- Job: spreads the pull of four screws over the plastic floor of a leg prosthesis socket.
- Datum: centre of the floor's upper face.
- Below: a flat plastic floor, 20 mm thick, free to a radius of 34 mm before the wall's curve begins.
- Screws: M6 × 30 countersunk, on a 36 mm square. They pass 12 mm metal sleeves as long as the floor is thick, and end in a 5.5 mm steel flange below.
- Above: the wearer's silicone liner rests on the part, so nothing may stand up.
- Load: at toe-off, 167 N m tips the socket. Over 36 mm, two screws share it with 2.3 kN each.
- Sweat; the joint is bedded in sealant.
- 1,000 a year.

The part must hold 2.3 kN at a screw and stay smooth on top. A plain disc does both, so I cut it from 5 mm 6061-T6 sheet and countersink it; no forming is needed.

The diameter is 66 mm. That uses nearly all of the flat floor and leaves 1 mm before the wall's curve, so the pull is spread as widely as the socket allows.

The 90° countersinks are 13.44 mm across, which puts the M6 heads flush under the liner. They go 3.4 mm deep from the 6.6 mm holes, and 1.6 mm of straight hole remains below. A 3 mm sheet couldn't hold the full cone.

With 5 mm of plate, 20 mm of floor and 5.5 mm of flange, a 30 mm screw ends 0.5 mm inside the flange.

CAD program (FreeCAD, mm):

```python
"""Anchor plate."""

import FreeCAD as App
import Part
from FreeCAD import Vector

SOCKET_HOLES = 36  # four M6 on the standard 36 mm square
ANCHOR_D, ANCHOR_T = 66, 5
SOCKET_SCREWS = [(i * SOCKET_HOLES / 2, j * SOCKET_HOLES / 2) for i in (1, -1) for j in (1, -1)]
COUNTERSINK = 13.44

plate = Part.makeCylinder(ANCHOR_D / 2, ANCHOR_T)
for x, y in SOCKET_SCREWS:
    plate = plate.cut(Part.makeCylinder(3.3, ANCHOR_T, Vector(x, y, 0)))
    # 90 degree countersink: as deep to its tip as its radius
    sink = Part.makeCone(0, COUNTERSINK / 2, COUNTERSINK / 2, Vector(x, y, ANCHOR_T - COUNTERSINK / 2))
    plate = plate.cut(sink)

result = plate
Part.show(result)
```
